This part is the root of a slewing boom: boom walls above, slewing ring below. Datum: slew axis, x along the boom; mm.

- Boom: walls 620 wide outside, with an eight-sided rear end; its floor sheet starts at x 490.
- Ring, turning half: 580 outside, 12 M16 on 536, from 15°; grease ports on that circle at ±90°.
- Ring, fixed half: 12 M16 on 434, tightened from above.
- Teeth inside the ring: 62, module 6. Two gearheads stand on this part at ±60°, with 17-tooth pinions below; pilot 130, flange 204, six M12 on 180.
- A grease brush hangs at x 165.7, M8 × 1.
- Nine cables rise through a 110 mm hole.
- Gauge pin: 7 mm at x 296.

Load: 9 kNm overturning, 3,300 Nm slewing. Indoors, 20 a year.

Ring and pinions must keep their distance under load, so both sit on one 40 mm S235 plate. It is cut to the boom's plan, 880 mm long and 620 mm wide, and reaches x 570. The floor sheet overlaps it by 80 mm for the weld.

After welding, a 3 mm deep seat for the ring is milled into the underside, 580.2 mm outside, and the gearhead bores are finished. Their centres lie 6 × (62 − 17)/2 = 135 mm from the axis. At ±60° they are 234 mm apart, so the 204 mm flanges clear each other by 30 mm.

The cable hole goes behind them, at x −50. Twelve 28 mm key holes on the 434 mm circle reach the fixed half's screws. The gearheads cover some of these holes, so they go on afterwards. The M16 threads have 37 mm, and the worst screw sees 5.6 kN.

CAD program (CadQuery, mm):

```python
"""Root plate."""

import math
import cadquery as cq


def sin(angle):
    return math.sin(math.radians(angle))


def cos(angle):
    return math.cos(math.radians(angle))


def tan(angle):
    return math.tan(math.radians(angle))


def ring_of(d, count, start=0, centre=(0, 0)):
    """Points evenly spaced on a circle of diameter d."""
    return [(centre[0] + d / 2 * cos(start + 360 * k / count), centre[1] + d / 2 * sin(start + 360 * k / count)) for k in range(count)]


def grid_of(us, vs):
    return [(u, v) for u in us for v in vs]


def both(size, middle=0):
    return (middle - size, middle + size)


CLAMP_HOLE = 9  # holds a plate or casting down on the mill
GAUGE_HOLE = 7
GREASE_THREAD = 8
GREASE_PITCH = 1
GREASE_DEPTH = 12
LUBE_BRUSH, BRUSH_GAP = (30, 60), 0.5  # spreads grease on a ring's teeth; its bristles reach into them, and are drawn short of their tips
RING_MODULE = 6
PINION_TEETH = 17
SLEW_TEETH = 62
GEARHEAD_PILOT = 130
GEARHEAD_SCREW_CIRCLE = 180
KEY_HOLE = 28
FLANGE_T = 40
RING_SEAT = 3
BOOM_HALF = 310
BOOM_BOTTOM = 130
BOOM_KINK = 570
SLEW_RING_RACE = 480
SLEW_RING_D = 580
SLEW_RING_CIRCLE = 536
SLEW_RING_OUTER = ring_of(SLEW_RING_CIRCLE, 12, 15)
ROOT_KEY_HOLES = ring_of(434, 12, 15)
SLEW_GAUGE_R = 296
SLEW_PINION_X, SLEW_BEARINGS = RING_MODULE * (SLEW_TEETH - PINION_TEETH) / 2, (60, -60)
SLEW_CABLE_HOLE, SLEW_CABLE_D, ROOT_PLATE_CLAMPS = (-50, 0), 110, grid_of((-120, 400), both(120))
SLEW_PORT_BEARINGS, SLEW_RING_BORE = (90, -90), RING_MODULE * (SLEW_TEETH - 1.6)
SLEW_BRUSH = (SLEW_RING_BORE / 2 - LUBE_BRUSH[0] / 2 - BRUSH_GAP, 0)
ROOT_PORTS = [ring_of(SLEW_RING_CIRCLE, 1, bearing)[0] for bearing in SLEW_PORT_BEARINGS] + [SLEW_BRUSH]


def mirrored(half):
    return half + [(u, -v) for u, v in half[::-1]]


ROOT_UNDERSIDE, ROOT_SEAT = BOOM_BOTTOM - FLANGE_T, (SLEW_RING_RACE - 6, SLEW_RING_D + 0.2)
SLEW_PLACES = [ring_of(2 * SLEW_PINION_X, 1, bearing)[0] for bearing in SLEW_BEARINGS]
# each gearhead is turned by one and a half times its bearing
GEARHEAD_SCREWS = [
    point
    for bearing, place in zip(SLEW_BEARINGS, SLEW_PLACES)
    for point in ring_of(GEARHEAD_SCREW_CIRCLE, 6, 30 + 1.5 * bearing, place)
]


def make_root_plate():
    corner = BOOM_HALF * tan(22.5)
    plate = (
        cq.Workplane("XY", origin=(0, 0, ROOT_UNDERSIDE))
        .polyline(mirrored([(-BOOM_HALF, corner), (-corner, BOOM_HALF), (BOOM_KINK, BOOM_HALF)]))
        .close()
        .extrude(FLANGE_T)
        .edges("|Z")
        .edges("not >X")
        .fillet(20)
    )
    seat = (
        cq.Workplane("XY", origin=(0, 0, ROOT_UNDERSIDE))
        .circle(ROOT_SEAT[1] / 2)
        .circle(ROOT_SEAT[0] / 2)
        .extrude(RING_SEAT)
    )
    brush_thread = (
        cq.Workplane("XY", origin=(*SLEW_BRUSH, ROOT_UNDERSIDE))
        .circle(GREASE_THREAD / 2)
        .extrude(GREASE_DEPTH)
    )
    return (
        plate.cut(seat)
        .cut(brush_thread)
        .copyWorkplane(cq.Workplane("XY", origin=(0, 0, BOOM_BOTTOM)))
        .pushPoints(SLEW_RING_OUTER).hole(16)
        .pushPoints(ROOT_KEY_HOLES).hole(KEY_HOLE)
        .pushPoints([(SLEW_GAUGE_R, 0)]).hole(GAUGE_HOLE)
        .pushPoints(SLEW_PLACES).hole(GEARHEAD_PILOT)
        .pushPoints(GEARHEAD_SCREWS).hole(12)
        .pushPoints([SLEW_CABLE_HOLE]).hole(SLEW_CABLE_D)
        .pushPoints(ROOT_PLATE_CLAMPS).hole(CLAMP_HOLE)
        # a thread for a nipple, fitting or brush; its tap drill goes right through the wall
        .pushPoints(ROOT_PORTS).cboreHole(GREASE_THREAD - GREASE_PITCH, GREASE_THREAD, GREASE_DEPTH)
    )


result = make_root_plate()
```
